Job: tie together the top of a robot's frame along one side, under a flat deck. The datum is the rail's axis, 295 mm above the floor, and its mid-length.

- Four 30 mm square crossbars butt against the inner side, 15 mm from the axis, at ±150 and ±230.
- Two upright posts meet the underside, 15 mm below the axis, at ±205. The front one stands on a castor; the rear one hangs free.
- Crossbars and posts have M8 threads in their end faces, 24 deep.
- The deck rests on top, 15 mm above the axis, and is screwed down with M5 at ±90. Nothing may stand up under it.
- Brackets that stiffen the posts are screwed to the underside.
- The shell's end pieces start at ±245.
- A 50 kg cabinet brings 125 N down at each of the crossbars at ±150.

The robot has a left and a right one, preferably the same part.

Six square joints and a few screws call for grooved 30 x 30 aluminium profile, sawn to 490 mm so that it ends where the shell's end pieces begin. The top groove takes the deck's M5 nuts, and the one below the post brackets.

Each crossbar and post is drawn on by an M8 x 40 bolt through the rail. The crossbars' heads sit in the outer face, the posts' in the top. A 14 mm counterbore, 9.5 deep, gives each head a flat seat below the groove's floor and leaves an 8 mm high head 1.5 mm under the surface, so the deck lies flat over the post bolts. 19.5 mm of thread reaches into each neighbour.

The post bolts at ±205 cross the line of the crossbar bolts at ±230 with 25 mm between axes, enough for both holes. The pattern is symmetrical about mid-length, so a half turn makes a left rail into a right one.

CAD program (CadQuery, mm):

```python
"""Upper rail. It runs along z with its mid-length at the origin; +x is its outer side and -y its top."""

import cadquery as cq

LENGTH = 600
CAP_DEPTH = 55
MODULE_HOLES = (400, 300)  # four M8 for a cabinet or lamp tower
BAR, BAR_R, BAR_BORE, BAR_VOID_D, BAR_VOID_AT = 30, 2, 6.8, 4.2, 11.6
SLOT_W, SLOT_LIP, SLOT_ROOM, SLOT_STRAIGHT, SLOT_DEPTH, SLOT_FLOOR = 8.2, 2.1, 16.5, 5.1, 9, 8.7
BOLT_SINK_D, BOLT_SINK = 14, 9.5
POST_Y = MODULE_HOLES[1] / 2
UPPER_L = LENGTH - 2 * CAP_DEPTH
END_Y = (UPPER_L - BAR) / 2
CLEAR = {3: 3.4, 4: 4.5, 5: 5.5, 6: 6.6, 8: 9}  # clearance holes
CASTOR_Y = 205


def symmetric(half):
    """A closed outline from its right half."""
    return [*half, *[(-x, y) for x, y in reversed(half)]]


h = BAR / 2
slot = (
    cq.Workplane("XY")
    .polyline(symmetric([
        (SLOT_FLOOR / 2, h - SLOT_DEPTH),
        (SLOT_ROOM / 2, h - SLOT_STRAIGHT),
        (SLOT_ROOM / 2, h - SLOT_LIP),
        (SLOT_W / 2, h - SLOT_LIP),
        (SLOT_W / 2, h + 1),
    ]))
    .close()
    .extrude(UPPER_L / 2, both=True)
)

bar = cq.Workplane("XY").box(BAR, BAR, UPPER_L).edges("|Z").fillet(BAR_R)
for angle in (0, 90, 180, 270):
    bar = bar.cut(slot.rotate((0, 0, 0), (0, 0, 1), angle))

bar = (
    bar.faces(">Z").workplane(origin=(0, 0, 0))
    .hole(BAR_BORE)
    .faces(">Z").workplane(origin=(0, 0, 0))
    .rarray(2 * BAR_VOID_AT, 2 * BAR_VOID_AT, 2, 2)
    .hole(BAR_VOID_D)
)

# counterbored bolt holes
result = (
    bar.copyWorkplane(cq.Workplane("YZ", origin=(BAR / 2, 0, 0)))
    .pushPoints([(0, POST_Y), (0, -POST_Y), (0, END_Y), (0, -END_Y)])
    .cboreHole(CLEAR[8], BOLT_SINK_D, BOLT_SINK)
    .copyWorkplane(cq.Workplane("XZ", origin=(0, -BAR / 2, 0)))
    .pushPoints([(0, CASTOR_Y), (0, -CASTOR_Y)])
    .cboreHole(CLEAR[8], BOLT_SINK_D, BOLT_SINK)
)
```
